In the gas-and-oil balancer of a robot's shoulder, a piston with a 63 mm seal moves 231 mm inside this tube. Two end plates stand 472 mm apart and are drawn together by four tie rods. Each has a recess 6 mm deep, turned to suit the tube with 0.1 mm of play on the diameter. Oil fills only the side towards the front plate, where the joint must be tight; it reaches 280 bar, and a disc bursts at 330. The rear side breathes air. Two gas vessels lie alongside and leave a space 86 mm across, and between the plates the tube runs through a yoke with a 76 mm bore. The balancer works in three shifts at up to 45 °C, and 1,000 are built a year.

Pressure sets the wall. With 63 mm inside and 75 outside, the highest hoop stress at 280 bar is 28 × (37.5² + 31.5²) / (37.5² − 31.5²) = 162 MPa, against a yield of 355. At the disc's 330 bar it is 191. A 3 mm wall would reach 309 MPa at 280 bar, too near yield for a pressure that keeps returning. The tube still passes between the vessels, and through the yoke with 1 mm to spare on the diameter.

Drawn S355 tube already has the outside diameter, so only the ends are turned, and the bore is honed for the piston's seal. The length is 472 + 2 × 6 = 484 mm.

At the front the outside steps down to 71.6 mm over 3.8 mm. An O-ring sits there, inside the plate's recess, with a PTFE back-up ring 1.4 mm thick between it and the shoulder. The bore flares to 65 mm over its last 3 mm, to lead the piston's seal in.

The front joint needs that back-up ring to stay tight. The play leaves a gap of 0.05 mm all round, or 0.1 on one side, and at 280 bar even a hard O-ring of this size bears only about 0.02 without a back-up ring. A step of 2.4 mm would have room for the O-ring alone, which would be squeezed out. The shoulder's corner stays sharp, as a 0.5 mm lead-in there would widen the gap just where the rings are pressed against it. The wall under the back-up ring, 4.1 mm where the bore's flare thins it most, reaches 231 MPa at 280 bar, still well below yield.

CAD program (CadQuery, mm):

```python
"""Cylinder tube."""

import cadquery as cq

LEAD_IN = 0.5

REAR_PLATE = (-175, -157)
FRONT_PLATE = (315, 355)
CYLINDER_BORE = 63
CYLINDER_D = 75
TUBE_IN = 6

TUBE_ENDS = (REAR_PLATE[1] - TUBE_IN, FRONT_PLATE[0] + TUBE_IN)
TUBE_SEAL = (71.6, 2.4)
BACK_UP_T = 1.4  # a PTFE ring between the O-ring and the shoulder
TUBE_SHOULDER = TUBE_ENDS[1] - TUBE_SEAL[1] - BACK_UP_T  # its corner stays sharp, so that the gap behind the ring is no wider than the play

result = (
    cq.Workplane("XZ")
    .polyline([
        (CYLINDER_BORE / 2, TUBE_ENDS[0]),
        (CYLINDER_D / 2 - LEAD_IN, TUBE_ENDS[0]),
        (CYLINDER_D / 2, TUBE_ENDS[0] + LEAD_IN),
        (CYLINDER_D / 2, TUBE_SHOULDER),
        (TUBE_SEAL[0] / 2, TUBE_SHOULDER),
        (TUBE_SEAL[0] / 2, TUBE_ENDS[1] - LEAD_IN),
        (TUBE_SEAL[0] / 2 - LEAD_IN, TUBE_ENDS[1]),
        (CYLINDER_BORE / 2 + 1, TUBE_ENDS[1]),
        (CYLINDER_BORE / 2, TUBE_ENDS[1] - 3),
    ])
    .close()
    .revolve(360, (0, 0, 0), (0, 1, 0))
)
```
